An encoder hangs under the steering crank and reads its angle. Give it a bracket that holds it steady.

Datum: the crank's axis, at the encoder's mounting face, which looks up; x forward, y left. The encoder is 38 mm across and weighs 0.11 kg. It has a 20 mm pilot and three M3 threads on a 30 mm circle.

The frame offers two flat undersides, 63 mm up, with vertical M4 bolts at x 62, y -52 and x 62, y 28. A motor boss, 11 mm across, hangs 17 mm down from that level, 20 mm behind each bolt.

The crank sweeps a 37 mm radius from 17 to 40 mm up. A link leaves it to the left, 7 to 17 mm up, so keep that side open. The shaft coupling forgives 1 mm and 3°. Bumps reach 5 g, and stones may strike from below. One a year.

Stiffness at low weight points to folded sheet. I use 2 mm 5052 aluminium, which takes a 2 mm inside bend and needs no paint. It is laser-cut and bent three times.

The encoder's seat is a flat flange with a 20.2 mm hole for the pilot and three 3.4 mm screw holes. From it a web rises 63 mm. The web's outer face is 47 mm from the crank's axis, square to a line 25° left of forward, so its inner face passes 8 mm outside the crank. It ends short of the link's side.

Seen along that line, the two frame bolts lie 34 and 68 mm out, one on each side of the web. So the top has two feet bent opposite ways, each with a 4.5 mm hole. A single foot could turn about its bolt; two bolts 80 mm apart can't. The web widens from 28 mm at the seat to 82 mm at the top to reach both. At 5 g the encoder pulls with only 5.4 N.

The part in build123d (millimetres):

```python
"""Encoder bracket.

Drawn in the steering motor's axes: the origin is on the crank's axis, 128 mm below the encoder's mounting face, and x points 25° left of forward.
"""

import math
from build123d import *

JOINT = 28
M3_HOLE = 3.4
M4_HOLE = 4.5
FRAME_Z = 205
FRONT_BEAM_X = 770
MOTOR_X = 708
MOTOR_Y = 64
MOTOR_TURN = 25
BLOCK_Y = (12, 92)
SHEET_T, BRACKET_Z, BRACKET_WEB_U = 2, 128, 47
BRACKET_LOW_V, BRACKET_TOP_V, BRACKET_TOP_U, BRACKET_SEAT_R = (-40, -12), (-84, -56), 25, 22
BRACKET_TAB_V, BRACKET_TAB_EYE = (-20, -2), 7  # the second foot, at the left frame bolt
ENCODER_PILOT = 20
ENCODER_BOLT_R = 15
X, Y, Z = Vector(1, 0, 0), Vector(0, 1, 0), Vector(0, 0, 1)


def heading(angle):
    """Unit vector in the plan."""
    return Vector(math.cos(math.radians(angle)), math.sin(math.radians(angle)), 0)


def facing(origin, way):
    """The plane at origin that looks along way, upright or level."""
    return Plane(origin, Z.cross(way) if abs(way.Z) < 0.99 else X, way)


def seat(origin, way):
    """The place of a screw, nut or washer whose own z points along way."""
    return Location(facing(Vector(origin), way))


def side_view(y):
    """The upright sketch plane at y; it looks towards -y."""
    return Plane.XZ.offset(-y)


MOTOR = Location((MOTOR_X, MOTOR_Y, 0), (0, 0, MOTOR_TURN))
UNDER_JOINTS = FRAME_Z - JOINT / 2


def on_motor(point):
    """A point of the rover in the steering motor's own axes."""
    return (MOTOR.inverse() * Pos(point)).position


def ring_of(radius, count, z, start=0, way=Z):
    """Seats on a bolt circle."""
    return [seat(heading(start + 360 * k / count) * radius + Z * z, way) for k in range(count)]


def bend(plane, centre, radius, thickness, quarter):
    """The section of a square bend; quarter gives the signs of its side of the centre."""
    with BuildSketch(plane) as section:
        with Locations(centre):
            Circle(radius + thickness)
            Circle(radius, mode=Mode.SUBTRACT)
            Rectangle(radius + thickness, radius + thickness, align=tuple(Align.MIN if s > 0 else Align.MAX for s in quarter), mode=Mode.INTERSECT)
    return section.sketch


BRACKET_BOLT, BRACKET_TAB_BOLT = (on_motor((FRONT_BEAM_X, y, UNDER_JOINTS)) for y in BLOCK_Y)
ENCODER_SCREWS = ring_of(ENCODER_BOLT_R, 3, BRACKET_Z + SHEET_T, 60)
BRACKET_BEND_U, BRACKET_BENDS_Z = BRACKET_WEB_U - 2 * SHEET_T, (BRACKET_Z + 2 * SHEET_T, UNDER_JOINTS - 2 * SHEET_T)
BRACKET_TAB_U = BRACKET_WEB_U + SHEET_T
BRACKET_STRAIGHT = 7  # square part beside each bend


def bracket_seat(plane):
    """The flange under the crank, which carries the encoder."""
    front, back = BRACKET_LOW_V
    with BuildSketch(plane) as flange:
        Polygon((-BRACKET_SEAT_R, front), (BRACKET_BEND_U, front), (BRACKET_BEND_U, back), (BRACKET_BEND_U - BRACKET_STRAIGHT, back),
            (BRACKET_SEAT_R, BRACKET_SEAT_R), (-BRACKET_SEAT_R, BRACKET_SEAT_R), align=None)
        fillet(flange.vertices().filter_by(lambda v: v.X < BRACKET_BEND_U - 1), 3)
        Circle(ENCODER_PILOT / 2 + 0.1, mode=Mode.SUBTRACT)
        with Locations(*[tuple(place.position)[:2] for place in ENCODER_SCREWS]):
            Circle(M3_HOLE / 2, mode=Mode.SUBTRACT)
    return flange.sketch


def bracket_web(plane):
    low, high = BRACKET_BENDS_Z
    outer = (BRACKET_TOP_V[0], BRACKET_TAB_V[1])
    edges = [[(v, low), (v, low + 2 * BRACKET_STRAIGHT), (w, high - BRACKET_STRAIGHT), (w, high)] for v, w in zip(BRACKET_LOW_V, outer)]
    gap = [(BRACKET_TAB_V[0], high), (BRACKET_TAB_V[0], high - SHEET_T), (BRACKET_TOP_V[1], high - SHEET_T), (BRACKET_TOP_V[1], high)]
    with BuildSketch(plane) as web:
        Polygon(*edges[1], *gap, *edges[0][::-1], align=None)
    return web.sketch


def bracket_top(plane):
    with BuildSketch(plane) as flange:
        with Locations((BRACKET_TOP_U, BRACKET_TOP_V[0])):
            Rectangle(BRACKET_BEND_U - BRACKET_TOP_U, BRACKET_TOP_V[1] - BRACKET_TOP_V[0], align=Align.MIN)
        fillet(flange.vertices().group_by(Axis.X)[0], 3)
        with Locations((BRACKET_BOLT.X, BRACKET_BOLT.Y)):
            Circle(M4_HOLE / 2, mode=Mode.SUBTRACT)
    return flange.sketch


def bracket_tab(plane):
    """The second foot, bent the other way."""
    (front, back), eye, straight = BRACKET_TAB_V, BRACKET_TAB_EYE, BRACKET_TAB_U + BRACKET_STRAIGHT + 1
    u, v = BRACKET_TAB_BOLT.X, BRACKET_TAB_BOLT.Y
    with BuildSketch(plane) as flange:
        Polygon((BRACKET_TAB_U, front), (straight, front), (u + eye, v - eye), (u + eye, v + eye), (u - eye / 2, v + eye), (straight, back), (BRACKET_TAB_U, back),
            align=None)
        fillet(flange.vertices().filter_by(lambda corner: corner.X > straight + 1), 3)
        with Locations((u, v)):
            Circle(M4_HOLE / 2, mode=Mode.SUBTRACT)
    return flange.sketch


with BuildPart() as bracket:
    extrude(bracket_seat(Plane.XY.offset(BRACKET_Z)), amount=SHEET_T, dir=Z)
    extrude(bracket_web(Plane.YZ.offset(BRACKET_WEB_U)), amount=SHEET_T, dir=-X)
    extrude(bracket_top(Plane.XY.offset(UNDER_JOINTS)), amount=SHEET_T, dir=-Z)
    for z, (front, back), up in zip(BRACKET_BENDS_Z, (BRACKET_LOW_V, BRACKET_TOP_V), (-1, 1)):
        extrude(bend(side_view(front), (BRACKET_BEND_U, z), SHEET_T, SHEET_T, (1, up)), amount=back - front, dir=Y)
    extrude(bracket_tab(Plane.XY.offset(UNDER_JOINTS)), amount=SHEET_T, dir=-Z)
    front, back = BRACKET_TAB_V
    extrude(bend(side_view(front), (BRACKET_TAB_U, BRACKET_BENDS_Z[1]), SHEET_T, SHEET_T, (-1, 1)), amount=back - front, dir=Y)

result = bracket.part
```
